- Catches most of the paint that drips off a robot carriage's side guard where the carriage parks. The paint may set there and be peeled out, so it need not hold liquid.
- Datum: the outer faces of two foot plates, in one plane at x = 0; z from the floor, with the plates drawn standing on it. On site, levelling screws lift the plates off the floor.
- Foot plates are 25 mm high. Each offers one M6 thread at z = 13; the two are 660 mm apart.
- The guard's lower edge passes at x = 61, z = 200, and the carriage's brackets at z = 170. A hose ledge on the guard overhangs it to x = 117, at z = 345.
- Water-based paint, wet cleaning, scrapers and boots.
- 60 a year.

Paint has to land in it, stay off the floor and come out again. Stainless 304, 2 mm thick, stays bare, so a scraper has no coating to damage. Laser cutting and two folds make it at this volume without a tool.

The back reaches 66 mm above the floor, against the foot plates. From its ridge the sheet slopes outward at 37° to a gutter, whose fold rests on the floor and so carries a boot. A 45 mm lip closes it at x = 96, 35 mm beyond the guard's edge. Drips off the hose ledge can fall up to 21 mm outside the lip, on the floor. The ends stay open, for scraping lengthwise.

The body is 630 mm long. A low ear at each end, 30 mm long, reaches its screw, so the screwdriver works clear of the slope.

The tray has to stay on the floor when levelling lifts the foot plates. Round holes would let it drop only 0.3 mm on the screws; on plates lifted further the fold would hang and a boot would bend the ears. So each ear reaches z = 33 and has an upright slot, 6.6 mm wide and 16.6 mm long, which takes up 10 mm of lift. The screws are tightened after levelling, with the fold on the floor. On plates lifted by more than 10 mm the fold still hangs.

The part in FreeCAD (millimetres):

```python
"""Tray. Its back lies on x = 0 and it reaches outward toward -x, where the brief counts x as positive; y = 0 is midway between the screws."""

import math
import FreeCAD as App
import Part
from FreeCAD import Vector

SIDES = (1, -1)  # the tray's two ends
CLEAR = {4: 4.5, 5: 5.5, 6: 6.6, 8: 9, 10: 11, 12: 13.5}  # clearance holes, ISO 273 medium
SHEET_BREAK = 0.3
FOOT_PITCH = 660
TRAY_T, TRAY_L, TRAY_EAR, TRAY_BOTTOM, TRAY_RIDGE, TRAY_W, TRAY_GUTTER, TRAY_LIP = 2, 630, 30, 3, 68, 95, -1.8, 45  # the gutter's rounded fold lies on the floor
TRAY_SCREW_Z = 13
TRAY_LIFT = 10  # of the foot plates on their levelling screws: the slots take it up, and the tray stays on the floor
_m = TRAY_T / 2
TRAY_LINE = [(-_m, TRAY_BOTTOM), (-_m, TRAY_RIDGE), (-TRAY_W, TRAY_GUTTER), (-TRAY_W, TRAY_LIP)]


def rounded(corners):
    """A flat outline through (point, corner radius); radius 0 leaves a corner sharp."""
    points = [point for point, radius in corners]
    starts, ends, arcs = [], [], []
    for i, (point, radius) in enumerate(corners):
        if not radius:
            starts.append(point)
            ends.append(point)
            arcs.append(None)
            continue
        a = (points[i - 1] - point).normalize()
        b = (points[(i + 1) % len(points)] - point).normalize()
        half = a.getAngle(b) / 2
        start = point + a * (radius / math.tan(half))
        end = point + b * (radius / math.tan(half))
        middle = point + (a + b).normalize() * (radius / math.sin(half) - radius)
        starts.append(start)
        ends.append(end)
        arcs.append(Part.Arc(start, middle, end).toShape())
    edges = []
    for i, arc in enumerate(arcs):
        if arc:
            edges.append(arc)
        edges.append(Part.LineSegment(ends[i], starts[(i + 1) % len(starts)]).toShape())
    return Part.Face(Part.Wire(edges))


def folded(line, t, normal):
    """The section of a sheet of thickness t that is folded along a middle line."""
    ways = [(b - a).normalize() for a, b in zip(line, line[1:])]
    left, right = [], []
    for point, a, b in zip(line, [ways[0], *ways], [*ways, ways[-1]]):
        across = normal.cross(a + b) * (t / 2 / (1 + a.dot(b)))
        turn = a.cross(b).dot(normal)
        for corners, side in ((left, 1), (right, -1)):
            radius = 0 if abs(turn) < 1e-6 else t if turn * side > 0 else 2 * t
            corners.append((point + across * side, radius))
    return rounded(right + left[::-1])


def cut_edges(sheet, t):
    """The edges of a sheet's outline and openings, on both of its faces."""
    rims = [f for f in sheet.Faces if isinstance(f.Surface, Part.Plane) and f.Area < t * f.OuterWire.Length / 2]
    return [e for f in rims for e in f.Edges if not math.isclose(e.Length, t, abs_tol=0.01)]


line = [Vector(x, -TRAY_L / 2, z) for x, z in TRAY_LINE]
tray = folded(line, TRAY_T, Vector(0, -1, 0)).extrude(Vector(0, TRAY_L, 0))

ear_l = TRAY_L + 2 * TRAY_EAR
ear_h = 2 * (TRAY_SCREW_Z - TRAY_BOTTOM) + TRAY_LIFT
ears = Part.makeBox(TRAY_T, ear_l, ear_h, Vector(-TRAY_T, -ear_l / 2, TRAY_BOTTOM))
ears = ears.makeFillet(5, [e for e in ears.Edges if math.isclose(e.Length, TRAY_T, abs_tol=0.01)])

tray = tray.fuse(ears).removeSplitter()
tray = tray.makeChamfer(SHEET_BREAK, cut_edges(tray, TRAY_T))

# upright slots, from the screws' height on unlifted plates upward
r = CLEAR[6] / 2
low, high = TRAY_SCREW_Z, TRAY_SCREW_Z + TRAY_LIFT
for s in SIDES:
    y = s * FOOT_PITCH / 2
    slot = Part.Wire([
        Part.LineSegment(Vector(0, y + r, low), Vector(0, y + r, high)).toShape(),
        Part.Arc(Vector(0, y + r, high), Vector(0, y, high + r), Vector(0, y - r, high)).toShape(),
        Part.LineSegment(Vector(0, y - r, high), Vector(0, y - r, low)).toShape(),
        Part.Arc(Vector(0, y - r, low), Vector(0, y, low - r), Vector(0, y + r, low)).toShape(),
    ])
    tray = tray.cut(Part.Face(slot).extrude(Vector(-TRAY_T, 0, 0)))

result = tray
Part.show(result)
```
